Needed 3,000 times a year: a nut that holds the rear bearing's inner ring on an 18,000 rpm spindle shaft against a 60 N spring, shields the bearing from the cooling air's dust, and carries the rear weights for trimming the rotor to balance grade G2.5. Behind the bearing's rear face the shaft has an M15 × 1 thread from 2 to 8 mm, and the front face of an 18 mm fan hub is clamped against the nut at 8.5 mm. The inner ring's face is 20.4 mm across, the fixed outer ring starts at 21 mm, the bearing sits 0.5 mm deep in a 32 mm bore, and the fan's 64 mm disc, 9 mm behind the bearing, is in place while the balance is trimmed.

The nut fills the 8.5 mm between bearing and fan hub, so both of its faces work. On the bearing side a 19.5 mm collar, 0.5 mm high, presses on the inner ring alone. Beyond it the nut widens to 31 mm, which nearly covers the 32 mm bore and throws dust outward without touching anything fixed.

It is turned from C45 and blackened. The bearing face and the thread are cut in one chucking, so that the face is square to the thread and does not tilt the ring.

Four 3.5 mm holes for a pin spanner lie on a 23 mm circle in the fan side. That keeps them outside the 18 mm hub and leaves 2.25 mm of steel both to the thread and to the rim. The fan's disc hides this face once it is fitted, so the four M3 threads for balance screws enter from the rim instead.

The model, in build123d:

```python
"""Rear locknut."""

from build123d import *

REAR_BEARING = (15, 32, 9, 20.4, 21)
REAR_BEARING_X = 169
TRIM_D = 3
REAR_TRIM = (0.5, 5, 6)
REAR_THREAD = 15
REAR_LOCK_X, FAN_X = REAR_BEARING_X + REAR_BEARING[2], 186.5
REAR_LOCK_OUT = [(19.5, REAR_LOCK_X + 0.5), (31, FAN_X, 0.3, 0.5)]
REAR_LOCK_HOLES = (23, 3.5, 4)
REAR_TRIMS = [Pos(0, 0, 4.5) * p * Rot(0, 90, 0) for p in PolarLocations(REAR_LOCK_OUT[1][0] / 2, 4, 45)]  # in the rim, in reach with the fan on


def steps(start, rows, bore=False):
    """The (diameter, z) corners of turned steps; z = 0 at station start."""
    corners, z, way = [], 0, 2 if bore else -2
    for k, (d, end, *chamfers) in enumerate(rows):
        first, last = chamfers or (0, 0)
        near = [row[0] for row in rows[max(k - 1, 0):k + 2]]
        foot = [next((n for n in near if c and abs(d + way * c - n) < 0.1), d + way * c) for c in (first, last)]  # a chamfer runs out on its neighbour
        for corner in [(foot[0], z), (d, z + first), (d, end - start - last), (foot[1], end - start)]:
            if corner not in corners:
                corners.append(corner)
        z = end - start
    return corners


def half_section(outside, inside=None):
    """The face between two lists of (diameter, z), to revolve about Z."""
    inside = inside or [(0, z) for d, z in (outside[0], outside[-1]) if d]
    with BuildSketch(Plane.XZ) as half:
        Polygon(*[(d / 2, z) for d, z in outside + inside[::-1]], align=None)
    return half.sketch


def tapped(d, pitch, thread, drilled):
    """A blind tapped or reamed hole, from z = 0 down."""
    core = d - pitch
    with BuildPart() as hole:
        revolve(half_section([(0, -drilled - 0.18 * core), (core, -drilled), (core, -thread), (d, -thread), (d, 0)]), Axis.Z)
    return hole.part


circle, d, depth = REAR_LOCK_HOLES
with BuildPart() as nut:
    revolve(half_section(steps(REAR_LOCK_X, REAR_LOCK_OUT), steps(REAR_LOCK_X, [(REAR_THREAD, FAN_X)])), Axis.Z)
    with Locations((0, 0, FAN_X - REAR_LOCK_X)):
        with PolarLocations(circle / 2, 4):
            Hole(d / 2, depth)
    with Locations(*REAR_TRIMS):
        add(tapped(TRIM_D, *REAR_TRIM), mode=Mode.SUBTRACT)

result = nut.part
```
